Dirt on a pool floor tends to pass beneath the suction slot of a cleaner. This part sweeps the floor beside the slot and keeps the dirt where the flow can take it.

Requirements, measured from the line through its two fixing points on the underside of the chassis:
- The pool floor is 15 mm below the underside.
- The fixing points are spigots 5.6 mm across and 2.1 mm tall, 90 mm apart, each with a screw and a 9 mm washer.
- The suction slot is 120 mm long, parallel to the line and centred on it. Its lip begins 10 mm from the line and reaches 6 mm below the underside.
- It must pass drain covers 8 mm high in both directions of travel.
- The cleaner is pushed by only 1.4 N, so one of these parts may take no more than 0.3 N.
- Chlorinated water; 60,000 a year.

A full-width rubber blade would lift along much of its length at a cover and let dirt through. I split it into 16 fingers, 6 mm wide at 8 mm pitch. They span 126 mm, a little more than the slot, and each folds by itself.

A finger is 0.6 mm thick at the root and 12.5 mm long, so it just reaches the floor. In a soft TPE (modulus about 2.5 MPa), bending all 16 by 5 mm at their tips takes 16 × 3 × 2.5 × 0.108 × 5/12.5³ = 0.03 N. An 8 mm cover is worse, because its edge meets the fingers only 4.5 mm below the root, and so it sets their thickness. If it meets all 16 at once, bending fingers 1 mm thick there by just 1 mm would take 16 × 3 × 2.5 × 0.5 × 1/4.5³ = 0.66 N, over twice the 0.3 N allowed. Toward the slot the fingers must also fold into the 1 mm between lip and cover, which such thick ones would nearly fill.

At 0.6 mm the same 1 mm bend takes 0.14 N. The force peaks when the fingers lean about 40 degrees at the cover's edge, at 16 × 0.83 × 2.5 × 0.108/4.5² = 0.18 N; a friction coefficient of 0.5 raises that to about 0.24 N. Between lip and cover they fill only about half the gap. With the draft their tips are 0.34 mm thick, which needs an easy-flowing TPE. The fingers have to be tested over an 8 mm cover, in both directions, against the 0.3 N.

The foot is 130 × 13 × 2.5 mm, and its edge stops 2 mm short of the slot's lip. Its holes are 5.8 mm. The spigots are shorter than the foot is thick, so each washer squeezes the rubber by 15 percent and then stops on plastic. Foot and fingers are moulded in one shot, all in one half of the tool.

The part in FreeCAD (millimetres):

```python
"""Scraper."""

import math
import FreeCAD as App
import Part
from FreeCAD import Vector

WALL = 2.5
DRAFT = 1.0
RIB_DRAFT = 0.6
SPIGOT_D = 5.6
FLOOR = 15
SCRAPER_HALF = 65
SCRAPER_SCREW = 45
BRISTLES = 16
BRISTLE_PITCH = 8
BRISTLE = (6, 0.6)    # thin at the root, to fold over an 8 mm cover
SIDES = (1, -1)


def tan(angle):
    return math.tan(math.radians(angle))


def post(at, d, z0, z1, draft=RIB_DRAFT):
    """A round boss or hole, d across at z0 and narrowing toward z1."""
    height = abs(z1 - z0)
    return Part.makeCone(d / 2, d / 2 - height * tan(draft), height,
                         Vector(at[0], at[1], z0), Vector(0, 0, z1 - z0))


def outline(points, z):
    corners = [Vector(x, y, z) for x, y in points]
    return Part.makePolygon(corners + corners[:1])


def oblong(half, radius, z, at=(0, 0), grow=0.0):
    r = radius + grow
    dx, dy = half[0] - radius, half[1] - radius
    arcs = []
    for i, (sx, sy) in enumerate([(1, 1), (-1, 1), (-1, -1), (1, -1)]):
        centre = Vector(at[0] + sx * dx, at[1] + sy * dy, z)
        angles = [math.radians(90 * i + a) for a in (0, 45, 90)]
        arcs.append([centre + Vector(r * math.cos(a), r * math.sin(a), 0) for a in angles])
    edges = []
    for i, arc in enumerate(arcs):
        edges.append(Part.Arc(*arc).toShape())
        edges.append(Part.LineSegment(arc[2], arcs[(i + 1) % 4][0]).toShape())
    return Part.Wire(edges)


def pad(half, radius, z0, z1, draft=DRAFT, at=(0, 0)):
    inset = abs(z1 - z0) * tan(draft)
    return Part.makeLoft([oblong(half, radius, z0, at), oblong(half, radius, z1, at, -inset)], True, True)


def rib(x, y, z0, z1, draft=RIB_DRAFT):
    sections = []
    for z in (z0, z1):
        i = abs(z - z0) * tan(draft)
        sections.append(outline([(x[0] + i, y[0] + i), (x[1] - i, y[0] + i),
                                 (x[1] - i, y[1] - i), (x[0] + i, y[1] - i)], z))
    return Part.makeLoft(sections, True, True)


scraper = pad((SCRAPER_HALF, 6.5), 0.8, 0, -WALL, 2, (0, 1.5))
bristle = rib((-BRISTLE[0] / 2, BRISTLE[0] / 2), (-BRISTLE[1] / 2, BRISTLE[1] / 2), -WALL, -FLOOR)
scraper = scraper.multiFuse([
    bristle.translated(Vector((i - (BRISTLES - 1) / 2) * BRISTLE_PITCH, 6.5, 0))
    for i in range(BRISTLES)
]).removeSplitter()
for s in SIDES:
    scraper = scraper.cut(post((s * SCRAPER_SCREW, 0), SPIGOT_D + 0.2, -WALL, 0))

result = scraper
Part.show(result)
```
